Two crimping blades stand one behind the other in an applicator's ram, and each slides to its own height setting. Design the part that keeps them apart. The gap between them is 1.58 mm, in a groove 16 mm wide.

Heights count from the axis of a 7.96 mm sleeve that runs through the whole pack:
- Each blade has a small lifting spring in a window that is open towards this part, up to 14.3 mm above the axis. The springs must not escape.
- A fixed stripper finger enters the gap from below. At the bottom of the stroke its top is 23 mm below the axis, and the ram may overrun by 0.6 mm.
- A height dial turns above the gap and reaches down to 19.7 mm above the axis.

No crimping force passes through the part, but the hardened blades rub on it. It comes out with them at tool changes. 600 a year.

A flat plate is enough, since it only fills a gap and closes two spring windows. It is laser-cut from 1.5 mm spring steel sheet, tumbled to take off the burr, and blackened. Spring steel is hard enough to rub against the blades without further treatment. The thickness leaves 0.04 mm on each face, so both blades stay free to slide.

The height follows from what lies above and below. The plate ends 20.5 mm below the sleeve's axis, which keeps it 1.9 mm off the stripper even when the ram overruns. It reaches 17 mm above the axis, 2.7 mm past the spring windows and 2.7 mm short of the dial.

It is 15.6 mm wide, 0.2 mm clear of the groove on each side, and its hole is 8.3 mm. Neither has to locate anything exactly, because the blades find their own place in the groove.

The model, in FreeCAD:

```python
"""Blade spacer. Heights count from the press bed, with the ram at the bottom of its stroke; the sleeve's axis lies at SCREW_Z."""

import FreeCAD as App
import Part
from FreeCAD import Vector

TONGUE_Z = 53.5
BLADE_W = 16
SPACER_T = 1.5
SCREW_Z = 70
SLEEVE_D = 8
JOINT_Z = 87

half_w = BLADE_W / 2 - 0.2
bottom_z = TONGUE_Z - 4

spacer = Part.makeBox(2 * half_w, SPACER_T, JOINT_Z - bottom_z, Vector(-half_w, 0, bottom_z))
corners = [e for e in spacer.Edges if abs(e.BoundBox.YLength - SPACER_T) < 0.01]
spacer = spacer.makeFillet(1, corners)

hole = Part.makeCylinder(SLEEVE_D / 2 + 0.15, SPACER_T + 2, Vector(0, -1, SCREW_Z), Vector(0, 1, 0))

result = spacer.cut(hole)
Part.show(result)
```
